- Keeps a strapped battery from sliding on a small drone's laminate deck, and cushions it.
- Datum: the deck's centre on its top face, tail toward +y, mm.
- Strap brackets stand on both sides from x = ±14.4.
- Flush screw heads, 3.8 across, at (0, ±18.03) must be reachable with the pad in place; another begins at y = 45.
- The deck's spine narrows toward the tail, to 12.8 wide at y = 42.
- Battery and camera press down with 4.5 N in flight, besides the strap's pull.
- Outdoor use. 5,000 a year.

Friction and a little give are all that is asked, so a flat piece of rubber does it. EPDM stands weather. At 1.5 mm thick with an adhesive back, it is cut in one stroke of a steel-rule die and needs no screws.

The pad is 27.4 mm wide between the brackets, which leaves 0.7 mm on each side for sticking it on by hand. Toward the tail it tapers with the spine to 10.4 mm and ends at y = 42.5, short of the next screw.

A 4.2 mm hole leaves the rear board screw free. The front edge runs through the middle of the front one, so there the hole becomes an open notch, with its corners rounded to 0.8 mm so that they don't lift.

The model, in CadQuery:

```python
"""Battery pad."""

import math
import cadquery as cq

STACK = 25.5  # flight board and video transmitter pattern, M2, turned 45 degrees
STACK_R = STACK * math.cos(math.radians(45))
PAD_T, PAD_HOLE = 1.5, 4.2
PAD_PLAN = [(13.7, -STACK_R, 6.5), (13.7, 20.5, 11), (7.6, 27.8, 9), (5.2, 42.5, 3.5)]


def cross(r):
    return [(r, 0), (0, r), (-r, 0), (0, -r)]


def whole(half):
    """The corners of an outline that is symmetric about x = 0."""
    return [*half, *((-p[0], *p[1:]) for p in reversed(half))]


corners = whole(PAD_PLAN)
pad = cq.Workplane("XY").polyline([c[:2] for c in corners]).close().extrude(PAD_T)
for x, y, radius in corners:
    corner = cq.selectors.NearestToPointSelector((x, y, PAD_T / 2))
    pad = pad.edges("|Z").edges(corner).fillet(radius)

holes = cq.Workplane("XY").pushPoints(cross(STACK_R)[1::2]).circle(PAD_HOLE / 2).extrude(PAD_T)
pad = pad.cut(holes)

# the mouth of the open hole in the straight end
mouth = cq.selectors.BoxSelector(
    (-PAD_HOLE / 2 - 0.5, -STACK_R - 0.5, 0), (PAD_HOLE / 2 + 0.5, -STACK_R + 0.5, PAD_T)
)
pad = pad.edges("|Z").edges(mouth).fillet(0.8)

result = pad
```
